Please design the cover over the brush of a sweeper bucket. It keeps dust and stones in, and closes the hood on top and in front.

All sizes are from the brush axis. The brush has a radius of 330 mm and needs at least 10 mm of air. Two flat side plates, 2,196 mm apart inside, are welded to the cover's ends; their edge follows a 354 mm radius in front, lies 354 mm up on top, and ends 98 mm below the axis. At the rear the cover lies on a flat beam whose top is 341 mm up and begins 455 mm behind the axis. Footholds stand on that beam from 499 mm back.

A rubber skirt hangs on the front by eight M10 bolts, 70 mm below the axis, at 50, 380, 710 and 1,040 mm either side of the middle. 150 a year, used outdoors.

The cover only stops stones and dust, since the beam and side plates carry the loads, so 3 mm S235 sheet is enough. It is laser cut with its eight 11 mm skirt holes, creased once on the brake, and rolled in front. The blank is about 2,196 × 1,120 mm and comes out of one 1,250 × 2,500 mm sheet.

The front is rolled through 75 degrees to an inside radius of 341 mm, which leaves 11 mm to the bristles. Below the axis it runs straight down for 98 mm, level with the side plates, and gives the skirt a flat seat. A 15 degree crease brings the top level.

The outside lies 10 mm within the side plates' edge, and 7 mm at the crease, so each end has a ledge for a fillet weld. The top runs 485 mm back. That laps the beam by 30 mm for a stitch weld and stays 14 mm short of the footholds.

The model, in CadQuery:

```python
"""Hood skin."""

from math import cos, radians, sin
import cadquery as cq

SHEET = 3
SIDE_T = 6
CLEAR = {6: 6.6, 8: 9, 10: 11, 12: 13.5, 14: 15.5, 16: 17.5}  # clearance holes
SIDES = (-1, 1)
AXLE_X = 905
HOOD_Y = 1104
HOOD_DROP = 98
HOOD_IN = HOOD_Y - SIDE_T
SKIN_R, CREASE, CREASE_R, SEAM_X = 344, 15, 5, 420
SKIRT_BOLT_Z = -70
FRONT_STRIP_Y = 545
FRONT_BOLTS = [330 * (k - 1.5) for k in range(4)]
FRONT_HOLES = [s * FRONT_STRIP_Y + y for s in SIDES for y in FRONT_BOLTS]


def polar(r, angle, centre=(0, 0)):
    return centre[0] + r * cos(radians(angle)), centre[1] + r * sin(radians(angle))


rolled = 90 - CREASE
mid_crease = rolled + CREASE / 2
inner_r = SKIN_R - SHEET
crease_out = CREASE_R + SHEET
crease_centre = polar((SKIN_R - crease_out) / cos(radians(CREASE / 2)), mid_crease)

skin = (
    cq.Workplane("XZ")
    # outside, from the skirt up to the seam
    .moveTo(SKIN_R, -HOOD_DROP)
    .lineTo(SKIN_R, 0)
    .threePointArc(polar(SKIN_R, rolled / 2), polar(SKIN_R, rolled))
    .lineTo(*polar(crease_out, rolled, crease_centre))
    .threePointArc(polar(crease_out, mid_crease, crease_centre), polar(crease_out, 90, crease_centre))
    .lineTo(SEAM_X - AXLE_X, SKIN_R)
    # inside, back down to the skirt
    .lineTo(SEAM_X - AXLE_X, inner_r)
    .lineTo(*polar(CREASE_R, 90, crease_centre))
    .threePointArc(polar(CREASE_R, mid_crease, crease_centre), polar(CREASE_R, rolled, crease_centre))
    .lineTo(*polar(inner_r, rolled))
    .threePointArc(polar(inner_r, rolled / 2), (inner_r, 0))
    .lineTo(inner_r, -HOOD_DROP)
    .close()
    .extrude(HOOD_IN, both=True)
)

bolt_holes = (
    cq.Workplane("YZ", origin=(SKIN_R, 0, 0))
    .pushPoints([(y, SKIRT_BOLT_Z) for y in FRONT_HOLES])
    .circle(CLEAR[10] / 2)
    .extrude(-2 * SHEET)
)

result = skin.cut(bolt_holes)
```
